A moulded steering knuckle pivots in two acrylic plates, and this part is the pivot at each end; a year's cars take 8,000. The hole is 4.5 mm in a plate nominally 4 mm thick, though cast sheet varies. The knuckle's end is a 5.6 mm boss, 0.6 mm from the plate when centred. A 2.5 mm screw with a 4.4 mm head, driven into the boss, has to hold the pivot fast while the knuckle stays free to turn. Sideways load is up to 100 N, indoors and without oil.

The screw must clamp the pivot and never the plate, so the part is a sleeve longer than the plate is thick. It is 4.6 mm long, on a 0.4 mm flange that rests on the knuckle and takes the end thrust. Each end then has 0.2 mm of play when the knuckle is centred.

Cast sheet can be thicker than the sleeve allows for. I make the sleeve 4.44 mm in diameter, just wider than the 4.4 mm screw head. The head then sinks into a thick plate's hole instead of pinching it.

Brass runs dry on acrylic and turns quickly from bar. The pressure is 100 / (4.44 x 4) = 5.6 MPa, and the clearance is 0.06 mm. The flange is 7 mm across, enough to cover the boss. The bore is 2.6 mm for the screw, and the sleeve's end is chamfered to enter the plate.

The part in CadQuery (millimetres):

```python
"""Kingpin bush. The flange lies on the knuckle, at z = 0. Its screw's head is no wider than the sleeve, so a thick plate can't be clamped."""

import cadquery as cq

LEAD_IN = 0.3
PIVOT_D = 4.5
BUSH_D, BUSH_L, BUSH_FLANGE_D, BUSH_FLANGE_T, BUSH_BORE = PIVOT_D - 0.06, 4.6, 7, 0.4, 2.6

bush = (
    cq.Workplane("XY")
    .circle(BUSH_FLANGE_D / 2)
    .extrude(BUSH_FLANGE_T)
    .faces(">Z")
    .workplane()
    .circle(BUSH_D / 2)
    .extrude(BUSH_L)
    .faces(">Z")
    .edges()
    .chamfer(LEAD_IN)
    .faces(">Z")
    .workplane()
    .hole(BUSH_BORE)
)

result = bush
```
